- Four unmagnetised arc magnets are bonded into a motor's steel shell. This part must stop them endways, space them evenly and set their angle.
- Datum: the magnets' front face; plus is toward the magnets. They span 70 degrees each, between radii of 17.5 and 21 mm.
- Shell: 47 mm bore ahead of the datum, 42 mm behind it. The step has a 3.4 mm round notch, 2 mm deep, 21.3 mm below the axis.
- Front bracket: its spigot ends at -4.7 mm. A 3 mm round key on it, 21.3 mm above the axis, reaches -3.1 mm and must be held in angle.
- Two M3 screws pass 19.2 mm left and right of the axis, and need leading through.
- A 34 mm armature turns inside; its winding reaches 115 C.
- No torque in service. 10,000 a year.

One moulding can do the work of a stop, four spacers and two locators, and it must not short the magnetic field. Glass-filled PBT is non-magnetic and stands the heat beside the winding.

The ring is 46.85 mm outside and 37 mm inside, with a 2 mm plate that seats on the shell's step. A rim reaches forward to -4.5 mm, so the bracket's spigot traps it with 0.2 mm to spare.

Four teeth, 6 mm long, fill the 20 degree gaps between the magnets with 0.08 mm of play at each flank. Chamfered tips lead the magnets in.

The teeth at left and right are split by 3.4 mm gaps that widen toward both ends, and so guide the screws. A lug below enters the shell's notch. A fork above, 3.3 mm wide, takes the bracket's key, so magnets, shell and flange share one angle.

The model, in FreeCAD:

```python
"""Magnet ring. It seats in the shell's front register and is the magnets' end stop; z = 0 is the face that they meet."""

import math
import FreeCAD as App
import Part
from FreeCAD import Vector

CHAMFER = 0.3
MOULD_R = 0.4  # inside corners of the mouldings
MOULD_DRAFT = 1  # degrees
FRONT_KEY_AT = (0, 21.3)  # the front bracket's cast key, which enters the ring's fork, and so sets the flange's angle and its threads under the tie screws
SHELL_BORE = 42
KEY_AT = (0, -21.3)
KEY_L = 1.6
NOTCH_D = 3.4  # the shell's notch, which takes the ring's lug at KEY_AT
POLES = 4
MAGNET_ARC = 70
MAGNET_RING = (37, 46.85, 2)  # inside, outside, plate
RING_RIM = (1.5, 4.5)  # wall and height; the front spigot traps it
RING_TOOTH_L = 6
RING_PLAY = 0.08  # at each flank of a magnet and each side of the lug
RING_GAP = 3.4  # for the tie screws and the front key
RING_GAP_END = 21.2  # how far out the screws' gaps reach
TIE_BOSS_D = 7


def tan(degrees):
    return math.tan(math.radians(degrees))


TIE_ANGLES = (0, 180)
ORIGIN, Z_AXIS = Vector(0, 0, 0), Vector(0, 0, 1)


def outline(points):
    """A closed wire through the points."""
    return Part.makePolygon(points + points[:1])


def ring_tooth():
    """A tooth on +x that fills the gap between two magnets; its tip has lead-ins for them."""
    inner, outer, half = MAGNET_RING[0] / 2 + 0.1, SHELL_BORE / 2 - 0.3, (360 / POLES - MAGNET_ARC) / 2

    def corners(z):
        inset = z * tan(MOULD_DRAFT)
        play = RING_PLAY + inset / math.cos(math.radians(half))
        return [Vector(x, y, z) for x, y in mirrored([(x, play - x * tan(half)) for x in (inner + inset, outer - inset)])]

    root, tip = corners(0), corners(RING_TOOTH_L)
    sides = [[root[i - 1], root[i], tip[i], tip[i - 1]] for i in range(4)]
    tooth = Part.makeSolid(Part.makeShell([Part.Face(outline(points)) for points in [root, tip] + sides]))
    return tooth.makeChamfer(CHAMFER, [e for e in tooth.Edges
                                       if e.CenterOfMass.z > RING_TOOTH_L - 0.1 and abs(e.CenterOfMass.y) > 1])


def screw_way():
    """The gap through the ring and the tooth on +x, which leads a tie screw to its thread."""
    half, slope = RING_GAP / 2, tan(MOULD_DRAFT)
    side = [(half + RING_RIM[1] * slope, -RING_RIM[1]), (half, 0), (half + (RING_TOOTH_L - 1) * slope, RING_TOOTH_L - 1), (half + 0.5, RING_TOOTH_L)]
    points = side + [(-y, z) for y, z in reversed(side)]
    section = Part.Face(outline([Vector(RING_GAP_END, y, z) for y, z in points]))
    return section.extrude(Vector(-TIE_BOSS_D, 0, 0))


def mirrored(side):
    return side + [(x, -y) for x, y in reversed(side)]


def drafted_block(width, y_min, y_max, top, bottom, draft):
    """A block about x = 0 that narrows by the draft from its top down to its bottom."""
    wires = []
    for z in (top, bottom):
        inset = (top - z) * tan(draft)
        x, y1, y2 = width / 2 - inset, y_min + inset, y_max - inset
        wires.append(outline([Vector(-x, y1, z), Vector(x, y1, z), Vector(x, y2, z), Vector(-x, y2, z)]))
    return Part.makeLoft(wires, True, True)


(inside, outside, plate), (wall, high), slope = MAGNET_RING, RING_RIM, tan(MOULD_DRAFT)
rim = outside / 2 - wall

ring = Part.makeCone(outside / 2 - high * slope, outside / 2, high, Vector(0, 0, -high))
# room inside the rim; its seam is turned to the fork
room = Part.makeCone(rim, rim - (high - plate) * slope, high - plate, Vector(0, 0, -high))
room = room.makeFillet(MOULD_R, [e for e in room.Edges if e.CenterOfMass.z > -plate - 0.1])
ring = ring.cut(room.rotated(ORIGIN, Z_AXIS, 90))
ring = ring.cut(Part.makeCone(inside / 2 + plate * slope, inside / 2, plate, Vector(0, 0, -plate)))

tooth = ring_tooth()
ring = ring.multiFuse([tooth.rotated(ORIGIN, Z_AXIS, i * 360 / POLES) for i in range(POLES)])
way = screw_way()
for angle in TIE_ANGLES:
    ring = ring.cut(way.rotated(ORIGIN, Z_AXIS, angle))

# lug for the shell's notch; its seam is turned into the tooth
lug_r = NOTCH_D / 2 - RING_PLAY
lug = Part.makeCone(lug_r, lug_r - KEY_L * slope, KEY_L).rotated(ORIGIN, Z_AXIS, 90)
ring = ring.fuse(lug.translated(Vector(*KEY_AT, 0)))

# fork for the front bracket's key
fork = drafted_block(RING_GAP + 2 * wall, inside / 2 + 0.2, rim + 0.6, -plate, -high, MOULD_DRAFT)
ring = ring.fuse(fork).removeSplitter()
key_y = FRONT_KEY_AT[1]
ring = ring.cut(drafted_block(RING_GAP - RING_PLAY, key_y - TIE_BOSS_D / 2, key_y + TIE_BOSS_D / 2, -plate, -high, -MOULD_DRAFT))

result = ring.removeSplitter()
Part.show(result)
```
